This piece joins a robot joint's gear to the next link and passes 150 N m at peak. Datum: the gear's output face, z toward the gear.

Gear side: bore 63.9; twelve M4 threads on a 77 circle, from 15°; a 3.1 dowel hole on that circle at 180°. A 25 mm shaft starts at z 0.8 and needs a 25 × 32 × 4 grease seal; the wave generator starts at z 4.5.

Link side: a recess of 112.5 with its floor at z −8 and its 116 rim at z −2. Ten M4 screws with 8.2 mm washers stand in it on a 101 circle, every 30° except 0° and 180°. They are there before this piece arrives, and only an open spanner reaches them, from the side. A 2.7 hole for a locating screw enters radially at 0°, z −4.7.

A wire tube of 18.045 is held in the centre. A sliding seal runs on the rim's gear side. The arm's protective earth passes through this piece, from the recess's bare floor to the gear's ring, which is 86 outside. 12,000 a year.

The screws are already in place, so the flange has to pass over their heads. Each of the ten gets a keyhole: an 8.8 mm hole for the washer, then a 4.5 mm slot of 11° to twist along. A radial M2.5 thread takes the locating screw that marks the end of the twist. At 3 N m the M4 screws give about 3.7 kN each, and 37 kN × 0.15 × 0.0505 m = 280 N m of friction, against 150.

It is turned from 6061-T6, since nearly every face is round about one axis, then drilled and slotted, and anodised. Anodising insulates, so the face on the recess's floor and the gear side out to 86 are masked and stay bare for the earth. The plate is 8 mm thick. Its 112.44 pilot fills the recess, and the 116 rim is relieved by 0.2 so that the flange bears on the floor and not on the rim.

Toward the gear, a 63.87 spigot 1.5 high centres it. A collar, 37 outside and 4 high, holds the seal and ends 0.5 short of the wave generator. The gear's screw heads sink into 8 mm counterbores. The 18 mm bore grips the tube with 0.045 of press.

The part in CadQuery (millimetres):

```python
"""Large output flange. The gear's output face, the brief's z = 0, lies at z = -63.35 here; z points toward the gear."""

import math
import cadquery as cq

SHOULDER_OFFSET = 135.85  # axis 1 to the plane of the upper arm
PITCH = {2.5: 0.45, 3: 0.5, 4: 0.7, 5: 0.8, 6: 1, 8: 1.25}
CLEARANCE = {2.5: 2.7, 3: 3.4, 4: 4.5, 6: 6.6}
BREAK = 0.3  # broken edge
PILOT_PLAY = 0.06
FLANGE_EDGE = 2  # bright rim of an output flange
RIM_RELIEF = 0.2  # a flange bears on the floor of its port, not on the rim
PIN_PRESS = 0.02  # on the diameter
GEAR_SPIGOT, SEAL_COLLAR = 1.5, 2.5  # the output flange stands so deep in the gear's ring; the wall round its seal
ALIGN_SCREW = 2.5
ALIGN_DEPTH = 2.7
ALIGN_THREAD = 5.5

barrel, port = 116, 70.5
seam = SHOULDER_OFFSET - port
pilot, sunk = 112.5, 6
screw, couplings, coupling_circle, keyhole, twist = 4, 10, 101, 8.8, 11
gear_screws = 12
output_circle, teeth = 77, 63.5
end_seal = (25, 32, 4)  # bore, outside, width
tube = 19
DOWEL = 3

flange_face = -seam - sunk
flange_back = -seam + FLANGE_EDGE
gear_face = flange_back
collar_top = gear_face + end_seal[2]
mesh = teeth + 0.4
tube_seat = tube - 1
coupling_angles = [a for a in range(0, 360, 360 // (couplings + 2)) if a % 180]


def polar(radius, degrees):
    return radius * math.cos(math.radians(degrees)), radius * math.sin(math.radians(degrees))


def broken(profile):
    """A turned profile of (diameter, z) corners; a third number is the chamfer of that corner."""
    points = []
    for before, corner, after in zip(profile[-1:] + profile[:-1], profile, profile[1:] + profile[:1]):
        for other in (before, after) if len(corner) > 2 else ():
            share = corner[2] / math.hypot((other[0] - corner[0]) / 2, other[1] - corner[1])
            points.append((corner[0] + (other[0] - corner[0]) * share, corner[1] + (other[1] - corner[1]) * share))
        if len(corner) == 2:
            points.append(corner)
    return points


def drill_depth(size, thread):
    return thread + 1.5 * PITCH[size] + 0.3


def keyhole_cutter():
    """The keyhole of a coupling screw at angle 0."""
    middle, width = coupling_circle / 2, CLEARANCE[screw]
    inner, outer = middle - width / 2, middle + width / 2
    height = sunk + FLANGE_EDGE
    plane = cq.Workplane("XY", origin=(0, 0, flange_face))
    slot = (
        plane.moveTo(inner, 0)
        .threePointArc((middle, -width / 2), (outer, 0))
        .threePointArc(polar(outer, twist / 2), polar(outer, twist))
        .lineTo(*polar(inner, twist))
        .threePointArc(polar(inner, twist / 2), (inner, 0))
        .close()
        .extrude(height)
    )
    head = plane.pushPoints([polar(middle, twist)]).circle(keyhole / 2).extrude(height)
    return slot.union(head)


def output_flange_profile():
    """Its spigot centres it in the gear's ring. Its collar holds the seal that keeps the grease out of the hollow axle."""
    pilot_fit, rim, spigot, collar = pilot - PILOT_PLAY, RIM_RELIEF - seam, mesh - PILOT_PLAY / 2, end_seal[1] + 2 * SEAL_COLLAR
    return [(tube_seat, flange_face), (pilot_fit, flange_face, BREAK), (pilot_fit, rim), (barrel, rim, BREAK), (barrel, flange_back, BREAK), (spigot, gear_face),
            (spigot, gear_face + GEAR_SPIGOT, BREAK), (collar, gear_face + GEAR_SPIGOT), (collar, collar_top, BREAK), (end_seal[1], collar_top, BREAK),
            (end_seal[1], gear_face), (tube_seat, gear_face, 0.2)]


flange = (
    cq.Workplane("XZ")
    .polyline([(d / 2, z) for d, z in broken(output_flange_profile())])
    .close()
    .revolve(360, (0, 0, 0), (0, 1, 0))
)

# screws and dowel to the gear, from the outer face
flange = (
    flange.copyWorkplane(cq.Workplane("YX", origin=(0, 0, flange_face)))
    .polarArray(output_circle / 2, 180 / gear_screws, 360, gear_screws)
    .cboreHole(CLEARANCE[screw], 2 * screw, 1.1 * screw)
    .pushPoints([(0, -output_circle / 2)])
    .hole(DOWEL - PIN_PRESS)
)

cutter = keyhole_cutter()
for angle in coupling_angles:
    flange = flange.cut(cutter.rotate((0, 0, 0), (0, 0, 1), angle))

# alignment thread, with the tap drill's hole below it
side = cq.Workplane("YZ", origin=(pilot / 2, 0, -seam - ALIGN_DEPTH))
thread = side.circle(ALIGN_SCREW / 2).extrude(-ALIGN_THREAD)
drill = side.circle((ALIGN_SCREW - PITCH[ALIGN_SCREW]) / 2).extrude(-drill_depth(ALIGN_SCREW, ALIGN_THREAD))

result = flange.cut(thread).cut(drill)
```
